Needed: a crosspiece that moves up and down with a piston rod and works two links, one on each side. Heights count from the line through both link pins.

- Link pins: 3 mm, along y, at x = ±18.5. Each turns in two flanged plain bearings, 4.5 outside and 3 long, flange 7.5 × 0.75, which this piece carries.
- Each link has a fork 7 wide over the pin and needs 0.5 of end play.
- A disc 21.5 across carries the piece from below. Its bearing face is at −1. It has a spigot 10.45 across and 2.5 high, and four M3 clearance holes on a 16 mm circle at 45°.
- At the end of its upward stroke the piece lands at +4 on a rubber washer, 16 × 10.
- Fixed posts stand at x = ±37.5, with their inner faces at ±33.5.
- Each pin loads it with 60 N, up or down.
- Quantity: 1,000 a year.

The heights settle most of the section: the hub lies between −1 and +4, so it is 5 mm thick. It is 22 mm across, with a 10.5 mm bore for the spigot and four M3 threads.

The arms get what the forks leave. Taking two flanges and the end play from 7 mm gives 7 − 1.5 − 0.5 = 5 mm of width. They are 8 mm high, so that there is metal above and below the 4.5 mm bearing seats, and they end at x = 23, well short of the posts. Their ends are chamfered to lead into the forks.

The underside of the hub is cut back to 22.6 mm across, and the disc sits between the deeper arms. The most stressed place is the edge of that cut: 60 N × 7.2 mm on a section about 5.9 × 5 gives 18 MPa. A 3 mm radius widens the root there.

Aluminium 6061-T6, milled. Both seats are bored in one set-up, which keeps the pins parallel.

The model, in build123d:

```python
"""Yoke. The origin is in the top face; the hub is relieved below for its disc."""

from math import cos, radians, sin
from build123d import *

A_X = 18.5
YOKE_D, YOKE_T, YOKE_BORE, YOKE_ROOT_R, YOKE_EDGE = 22, 5, 10.5, 3, 0.5
ARM_W, ARM_H, ARM_REACH, ARM_LEAD_IN = 5, 8, 23, 0.5
HUB_PCD = 16  # four M3, the pattern of a T8 lead screw nut
RELIEF_D = 22.6
LEAD_IN = 0.3
SEAT_D = 4.5
ROD_SCREW = (3, 0.5, 8, 5.5, 3, 2.5)
HUB_SCREW = ROD_SCREW
HANGING = (Align.CENTER, Align.CENTER, Align.MAX)


def on_circle(diameter, first):
    """Four places on a pitch circle."""
    return [(diameter / 2 * cos(radians(a)), diameter / 2 * sin(radians(a))) for a in range(first, 360, 90)]


HUB_HOLES = on_circle(HUB_PCD, 45)


def rims(part, diameter, axis=Axis.Z):
    """The circular edges of that diameter that lie square to the axis."""
    circles = part.edges().filter_by(GeomType.CIRCLE)
    return circles.filter_by(lambda e: abs(2 * e.radius - diameter) < 1e-3 and abs(e.normal().dot(axis.direction)) > 0.99)


def yoke_outline():
    with BuildSketch() as outline:
        Circle(YOKE_D / 2)
        Rectangle(2 * ARM_REACH, ARM_W)
        chamfer([v for v in outline.vertices() if abs(v.X) > A_X], ARM_LEAD_IN)
        fillet([v for v in outline.vertices() if abs(v.X) < YOKE_D / 2 and abs(abs(v.Y) - ARM_W / 2) < 1e-3], YOKE_ROOT_R)
    return outline.sketch


with BuildPart() as yoke:
    extrude(yoke_outline(), -ARM_H)
    chamfer(yoke.faces().sort_by(Axis.Z)[-1].edges(), YOKE_EDGE)
    with Locations((0, 0, -YOKE_T)):
        Cylinder(RELIEF_D / 2, ARM_H, align=HANGING, mode=Mode.SUBTRACT)
    Hole(YOKE_BORE / 2)
    with Locations(*HUB_HOLES):
        Hole(HUB_SCREW[0] / 2)
    with Locations(Plane.XZ), Locations((A_X, -ARM_H / 2), (-A_X, -ARM_H / 2)):
        Hole(SEAT_D / 2)
    chamfer(rims(yoke, YOKE_BORE) + rims(yoke, SEAT_D, Axis.Y), LEAD_IN)

result = yoke.part
```
